Two tubular legs cross like scissors on a 14 mm pin. Between the end faces of their bronze bushes, each 16 mm across, a gap of 6.2 mm remains. Without a filler the legs would shift along the pin and wobble.

Requirements for the filler:
- take up the gap but leave the legs free to swing from 10° to 65°;
- stay with one leg, so that it rubs on one side only. That leg offers the tip of a welded 10 mm post, parallel to the pin and 100 mm from it, which reaches 5.6 mm into the gap;
- carry only light side loads;
- survive water and washing.

Yearly need: 120.

A washer would fill the gap but could turn with either leg. A flat link with two holes also hooks onto the post, so it always moves with that leg.

It is laser cut from 6 mm aluminium plate, which leaves 0.2 mm of play in the 6.2 mm gap. The holes are 14.2 and 10.2 mm, an easy fit on pin and post, since neither has to locate the legs.

The pivot end is 32 mm across, so the face of the 16 mm bush lands well inside its edge. The post's end needs less and is 22 mm, with straight flanks between the two. The edges are tumbled, and anodising guards the plate against water and gives the bronze a hard face to rub on.

The model, in OpenSCAD:

```openscad
// Pivot plate.

$fn = 96;

CROSS_AT = 160;
STUD_AT = 260;
PIVOT_PIN = 14;
PLATE_THICK = 6;
PLATE_ENDS = [32, 22];
LEG_STUD = 10;

eps = 0.01;

function polar(r, angle) = [r * cos(angle), r * sin(angle)];

module plate_outline() {
    span = STUD_AT - CROSS_AT;
    lean = asin((PLATE_ENDS[0] - PLATE_ENDS[1]) / 2 / span);
    p0 = polar(PLATE_ENDS[0] / 2, lean);
    p1 = polar(PLATE_ENDS[1] / 2, lean) + [0, span];

    hull() {
        circle(d = PLATE_ENDS[0]);
        translate([0, span])
            circle(d = PLATE_ENDS[1]);
        polygon([[-p0.x, p0.y], p0, p1, [-p1.x, p1.y]]);
    }
}

module hole(r) {
    cylinder(r = r, h = PLATE_THICK + 2 * eps, center = true);
}

difference() {
    linear_extrude(PLATE_THICK, center = true)
        plate_outline();
    hole(PIVOT_PIN / 2 + 0.1);
    translate([0, STUD_AT - CROSS_AT, 0])
        hole(LEG_STUD / 2 + 0.1);
}
```
